Two of these go into every steering set, so plan for 40,000 a year. Each is the outer half of a universal joint and must come off its shaft for service.

From the joint's centre: the shaft is 18 mm, with 34 serrations of module 0.5, their flanks at 25°. It begins at 30 mm and has full teeth from 32 to 55 mm, except for a groove 10 mm long round 47 mm. The groove's floor is 13.4 mm across. An M8 bolt lying across it must stop the yoke from sliding off.

The joint's cross runs in four closed needle cups, 16 mm in diameter and 8 mm long, 42 mm over opposite cups. The cross itself is 39 mm long and has to be threaded in before its cups. The opposite yoke's arm corners turn at a radius of about 26 mm, and the joint bends 31°. Torque peaks at 150 N m. Mud gets everywhere.

With needles centred 16.5 mm out, 150 N m puts 4.5 kN on each arm, and up to 5.3 kN with the joint bent 31°. A forging in S355 gives solid arms in one piece, and the steel is soft enough to stake the cups in place. The dies part along the middle, with 3.5° of draft.

At 31° the other yoke's corners reach 22.3 mm from the centre, so the throat is 25 mm deep. The arms flare by 18° toward their tips to let the cross in. The eyes are spot-faced and reamed in line, and four staked lugs hold each cup.

The hub is 26 mm across and ends 62 mm from the joint's centre, which covers all the teeth and leaves room for a lead-in. It is broached, then slit 2 mm wide so that the bolt can close it. One ear is tapped M8, the other is clear. The bolt's hole breaks into the bore, 11 mm off axis, so the bolt lies in the groove. Some 13 mm of teeth engage, at about 44 MPa.

The model, in CadQuery:

```python
"""Sleeve yoke."""

from math import cos, hypot, pi, radians, sin, tan
import cadquery as cq

MODULE, TEETH, FLANK = 0.5, 34, 25
SPLINE_D = 18
SPLINE_BORE = 16.2
SPLINE_PLAY = 0.08
SPLINE_MOUTH = 19.5
SPLINE_LEAD = 2
CUP_D, CUP_SPAN = 16, 42
STAKES, STAKE_ARC, STAKE_W = 4, 26, 0.7
YOKE_W, YOKE_GAP, EYE_R, DRAFT, EDGE_R, STOCK = 45, 29, 12.5, 3.5, 1.5, 1.5
SPOT_D, SPOT_Y, EYE_LEAD = 20, 21.8, 0.4
FLARE_X, FLARE = -2, 18  # the arms open toward their tips to let the cross in
SLEEVE_L = 62
CLAMP_D = 26
LUG_R = 9
BOLT_OFFSET = 11
SEAT_Y = 11
SEAT_D = 19
SLIT = 2
BOLT_D = 8
BOLT_CLEAR = 9
SLEEVE_BOLT_X = 47


def outline(plane, corners):
    """A closed wire on a workplane through corners (x, y, radius), drawn anticlockwise."""
    if sum(a[0] * b[1] - b[0] * a[1] for a, b in zip(corners, corners[1:] + corners[:1])) < 0:
        corners = corners[::-1]
    wire = plane
    for i, (x, y, r) in enumerate(corners):
        corner = cq.Vector(x, y, 0)
        following = corners[(i + 1) % len(corners)]
        back = (cq.Vector(corners[i - 1][0], corners[i - 1][1], 0) - corner).normalized()
        ahead = (cq.Vector(following[0], following[1], 0) - corner).normalized()
        half = back.getAngle(ahead) / 2
        start = corner + back * (r / tan(half))
        wire = wire.lineTo(start.x, start.y) if i else wire.moveTo(start.x, start.y)
        if r:
            middle = corner + (back + ahead).normalized() * (r / sin(half) - r)
            wire = wire.threePointArc(middle, corner + ahead * (r / tan(half)))
    return wire.close()


def both_sides(corners):
    """Corners on one side of the x axis, and their images on the other."""
    return corners + [(x, -y, r) for x, y, r in reversed(corners) if y]


def serration():
    """The outline of the broached bore."""
    pitch_r = MODULE * TEETH / 2
    low, high = SPLINE_BORE / 2, SPLINE_D / 2 + 1.5 * SPLINE_PLAY
    half = lambda r: (pi * MODULE / 4 + SPLINE_PLAY / 2 - (r - pitch_r) * tan(radians(FLANK))) / pitch_r
    flanks = [(low, -half(low)), (high, -half(high)), (high, half(high)), (low, half(low))]
    return [(r * cos(a + 2 * pi * k / TEETH), r * sin(a + 2 * pi * k / TEETH)) for k in range(TEETH) for r, a in flanks]


def turned(profile, arc=360):
    """A solid of revolution about z through points (radius, z)."""
    return cq.Workplane("XZ").polyline(profile).close().revolve(arc, (0, 0, 0), (0, 1, 0))


def fork_forging(shoulder, floor, high):
    """Two drafted arms with round eyes. shoulder: the back in plan; floor: depth of the throat; high: half the height of the back."""
    w, g, tip = YOKE_W / 2, YOKE_GAP / 2, -EYE_R - 2
    plan = both_sides([(floor, g, 11), (FLARE_X, g, 6), (tip, g + (FLARE_X - tip) * tan(radians(FLARE)), 0), (tip, w, 0), *shoulder])
    side = [(-EYE_R, -1, 0), (-EYE_R, EYE_R, EYE_R), (6, EYE_R, 20), (floor - 4, high, 20), (SLEEVE_L, high, 0), (SLEEVE_L, -1, 0)]
    body = (
        outline(cq.Workplane("XY"), plan)
        .extrude(high + 1, taper=DRAFT)
        .intersect(outline(cq.Workplane("XZ"), side).extrude(YOKE_W, both=True))
    )
    top = [f for f in body.faces().vals() if f.normalAt().z > 0.5]
    edges = [e for f in top for e in f.Edges()]
    rim = [e for e in edges if sum(e.isSame(other) for other in edges) == 1 and e.Center().z > 1]
    return body.newObject(rim).fillet(EDGE_R).mirror("XY", union=True)


def round_hub(start, end, d):
    """A round along x whose ends are drafted from the parting."""
    lean = d / 2 * tan(radians(DRAFT))
    side = both_sides([(start - lean, 0, 0), (start + lean, d, 0), (end - lean, d, 0), (end + lean, 0, 0)])
    return (
        outline(cq.Workplane("XZ"), side)
        .extrude(d, both=True)
        .intersect(cq.Workplane("XY").cylinder(3 * end, d / 2).rotate((0, 0, 0), (0, 1, 0), 90))
        .edges("not %LINE")
        .fillet(EDGE_R)
    )


def clamp_forging(fork, start, length, bolt_x):
    """A fork with a round hub and the lug of the pinch bolt."""
    side = [(-LUG_R - 1.2, 0, 0), (LUG_R + 1.2, 0, 0), (LUG_R - 0.5, BOLT_OFFSET + LUG_R, LUG_R - 0.5), (0.5 - LUG_R, BOLT_OFFSET + LUG_R, LUG_R - 0.5)]
    lug = (
        cq.Workplane("XY", origin=(bolt_x, 0, 0))
        .rect(2 * LUG_R + 6, CLAMP_D - 0.4)
        .extrude(BOLT_OFFSET + LUG_R + 1, taper=DRAFT)
        .intersect(outline(cq.Workplane("XZ", origin=(bolt_x, 0, 0)), side).extrude(CLAMP_D, both=True))
    )
    rim = [e for f in lug.faces().vals() if abs(f.normalAt().y) > 0.9 for e in f.Edges() if e.Center().z > 1]
    lug = lug.newObject(rim).fillet(EDGE_R)

    # the seam where the hub leaves the back of the fork
    def at_root(edge):
        ends = (edge.startPoint(), edge.endPoint())
        return all(abs(hypot(p.y, p.z) - CLAMP_D / 2) < 0.01 and p.x < bolt_x for p in ends)

    body = fork.union(round_hub(start, length + STOCK, CLAMP_D))
    root = [e for e in body.edges().vals() if at_root(e)]
    return body.newObject(root).fillet(4).union(lug)


def bored(forging):
    """A yoke with its eyes spot-faced, chamfered and reamed in line, and its hub broached."""
    r = CUP_D / 2
    eye = turned([(0, 0), (r, 0), (r, SPOT_Y - EYE_LEAD), (r + EYE_LEAD, SPOT_Y), (SPOT_D / 2, SPOT_Y), (SPOT_D / 2, YOKE_W), (0, YOKE_W)])
    broach = cq.Workplane("YZ", origin=(CUP_D, 0, 0)).polyline(serration()).close().extrude(SLEEVE_L)
    return (
        forging
        .cut(eye.rotate((0, 0, 0), (1, 0, 0), 90))
        .cut(eye.rotate((0, 0, 0), (1, 0, 0), -90))
        .cut(broach)
    )


def clamp_yoke(forging, length, bolt_x, slit=SLIT):
    stock = cq.Workplane("YZ", origin=(length, 0, 0)).rect(3 * CLAMP_D, 3 * CLAMP_D).extrude(CLAMP_D)
    # lead-in for the stub
    mouth = cq.Solid.makeCone(
        SPLINE_MOUTH / 2 - SPLINE_LEAD, SPLINE_MOUTH / 2, SPLINE_LEAD,
        cq.Vector(length - SPLINE_LEAD, 0, 0), cq.Vector(1, 0, 0),
    )
    slot = cq.Workplane("XY", origin=(CUP_D, 0, 0)).box(SLEEVE_L, slit, CLAMP_D, centered=(False, True, False))
    # one ear is tapped M8, the other clear; the bolt breaks into the bore to lie in the stub's groove
    bolt = cq.Workplane("ZX", origin=(bolt_x, 0, BOLT_OFFSET)).circle(BOLT_D / 2).extrude(CLAMP_D, both=True)
    clear = cq.Workplane("ZX", origin=(bolt_x, 0, BOLT_OFFSET)).circle(BOLT_CLEAR / 2).extrude(CLAMP_D)
    seat = cq.Workplane("ZX", origin=(bolt_x, SEAT_Y, BOLT_OFFSET)).circle(SEAT_D / 2).extrude(CLAMP_D)
    return bored(forging).cut(stock).cut(mouth).cut(slot).cut(bolt).cut(clear).cut(seat)


fork = fork_forging([(33, YOKE_W / 2, 17)], 25, 13.5)
yoke = clamp_yoke(clamp_forging(fork, 29, SLEEVE_L, SLEEVE_BOLT_X), SLEEVE_L, SLEEVE_BOLT_X)

r, top, w = CUP_D / 2, CUP_SPAN / 2, STAKE_W
dent = turned([(r - 0.1, top + 0.2), (r + w, top + 0.2), (r + w, YOKE_W / 2), (r - 0.1, YOKE_W / 2)], STAKE_ARC)
lug = turned([(r + 0.3, top + 0.02 - w), (r, top + 0.02 - w), (r - w, top + 0.02), (r - w, top + 0.2), (r + 0.3, top + 0.2)], STAKE_ARC)


def staked(shape, k, side):
    """A stake turned to its place k around the eye on one side."""
    return (
        shape
        .rotate((0, 0, 0), (0, 0, 1), 45 - STAKE_ARC / 2 + 360 * k / STAKES)
        .rotate((0, 0, 0), (1, 0, 0), side)
    )


for side in (90, -90):
    for k in range(STAKES):
        yoke = yoke.cut(staked(dent, k, side)).union(staked(lug, k, side))

result = yoke
```
